- Large gear of the first stage in a satellite's solar-wing drive.
- Two pinions mesh with it on opposite sides: module 1, 34 teeth, 20° pressure angle, 12 mm wide, centres 117 mm from the gear's axis.
- It drives a reducer's hollow input hub, 45.05 mm in diameter.
- Datum: z = 0 on the gear case's floor. The pinions lie from z = 9 to 21, the hub starts at z = 8, and screw heads hang down to z = 24. The case's bore is 276 mm.
- One motor drives at a time: 0.5 N m, 0.9 at peak. The gear turns at about 2 rpm at most.
- Vacuum, thin grease, no service for the craft's life.
- One needed each year.

The centres fix the tooth count: 2 × 117 − 34 = 200 teeth, a ratio of 5.9.

At peak the tooth force is 0.9 N m / 17 mm = 53 N. With a 10 mm face the root stress is about 53 / (10 × 1 × 0.45) = 12 MPa, so wear matters and strength does not. That points to 420 stainless, which can be hardened and does not rust before launch.

The 10 mm face sits from z = 10 to 20, so each pinion overlaps it by 1 mm at both sides and small axial errors cost no contact. It also stays 4 mm under the screw heads.

The bore is 45 mm, a 0.05 mm press on the hub, so no key is needed for so little torque. Each tooth is thinned by 0.1 mm to keep the mesh free when temperatures differ. The web is solid. Hobbing cuts all 200 teeth in one continuous run with a standard cutter.

The model, in build123d:

```python
"""Drive wheel. Here z = 0 is its lower face, 10 mm above the gear case's floor."""

from math import acos, cos, pi, radians, sin, tan
from build123d import *

MODULE = 1
WHEEL_TEETH = 200
BACKLASH = 0.1
WHEEL_BORE = 45
GEAR_W = 10
Z = Vector(0, 0, 1)
teeth = WHEEL_TEETH
width = GEAR_W
bore = WHEEL_BORE

pitch_r = MODULE * teeth / 2
base_r, root_r, tip_r = pitch_r * cos(radians(20)), pitch_r - 1.25 * MODULE, pitch_r + MODULE

def flank(r, k, s):
    roll = acos(min(1, base_r / r))
    a = 2 * pi * k / teeth + s * ((pi * MODULE / 2 - BACKLASH) / (2 * pitch_r) + tan(radians(20)) - radians(20) - tan(roll) + roll)
    return r * cos(a), r * sin(a)

edges = []
for k in range(teeth):
    up, down = ([flank(r, k, s) for r in (root_r, pitch_r - MODULE / 8, tip_r)[::-s]] for s in (-1, 1))
    edges += [Edge.make_three_point_arc(*up), Edge.make_line(up[-1], down[0]), Edge.make_three_point_arc(*down), Edge.make_line(down[-1], flank(root_r, k + 1, -1))]
with BuildPart() as piece:
    extrude(Face(Wire(edges)), width, dir=Z)
    Hole(bore / 2)

result = piece.part
```
